A wheel has to be joined to a shaft that is too short to reach it. Measured outward from the gearmotor's mounting face, the 3.97 mm shaft ends at 19 and has a flat, 1.5 mm from its centre, from 8 onward; screw heads beside it stand out to 3.7. The wheel's hub has a 12 mm hexagonal socket 6 deep, whose floor is at 30, and is held by an M4 screw along the axis. The joint passes 0.75 N m both ways and 29 N across, without working loose in dust. It must come apart for repair, and 12,000 are needed a year.

The socket wants a 12 mm hexagon, and brass is sold as hexagon bar of that size. So the piece is cut from bar, with no flats to mill, and turned, drilled and tapped quickly. It is blackened afterwards.

It is 22.5 long, from 7.5 to the socket's floor at 30, which keeps it clear of the screw heads. The inner end is reamed 4 mm for 11.5 of shaft. Beyond that it is tapped M4 for the wheel's screw.

Held by friction alone, the shaft would need 0.75 / 0.002 = 375 N at its surface. Instead an M3 hole crosses the piece 4.5 from its inner end, where the shaft has its flat: one set screw bears on the flat and another opposite clamps the shaft against it. Medium threadlocker on both, and on the wheel's screw, keeps them from working loose and still lets a hand key undo them. This end is turned to a round neck of 11.5, and the hexagon's ends are chamfered to enter the hub.

The model, in CadQuery:

```python
"""Coupler. z runs outward from its inner end. Reamed for the shaft, tapped M4 beyond it and M3 across it."""

import math
import cadquery as cq

TRACK_Y = 87  # from the vehicle's middle to the tyre's
BODY_Y = 60  # from the vehicle's middle to the outside of the wall, T thick, that the gearmotor's face lies against
T = 2
WALL_IN = BODY_Y - T
HUB_SEAT = 1
HEX_AF = 12
COUPLER_Z, NECK_D, NECK_L, COUPLER_BORE = 7.5, 11.5, 8.5, 4
COUPLER_L = TRACK_Y + HUB_SEAT - WALL_IN - COUPLER_Z
SET_SCREW_D = 3
SET_SCREW_Z = 4.5
LEAD_IN = 0.3

bore, flat = COUPLER_BORE / 2, HEX_AF / 2
neck, corner = NECK_D / 2, flat + 1
blank = [(bore + LEAD_IN, 0), (neck - LEAD_IN, 0), (neck, LEAD_IN), (neck, NECK_L), (corner, NECK_L + corner - neck), (corner, COUPLER_L - corner + neck),
         (neck, COUPLER_L), (bore + LEAD_IN, COUPLER_L), (bore, COUPLER_L - LEAD_IN), (bore, LEAD_IN)]
turned = cq.Workplane("XZ").polyline(blank).close().revolve(360, (0, 0), (0, 1))
set_screw = cq.Workplane("XZ", origin=(0, 0, SET_SCREW_Z)).circle(SET_SCREW_D / 2).extrude(HEX_AF / 2, both=True)

coupler = (
    cq.Workplane("XY")
    .polygon(6, HEX_AF / math.cos(math.pi / 6))
    .extrude(COUPLER_L)
    .intersect(turned)
    .cut(set_screw)
)

result = coupler
```
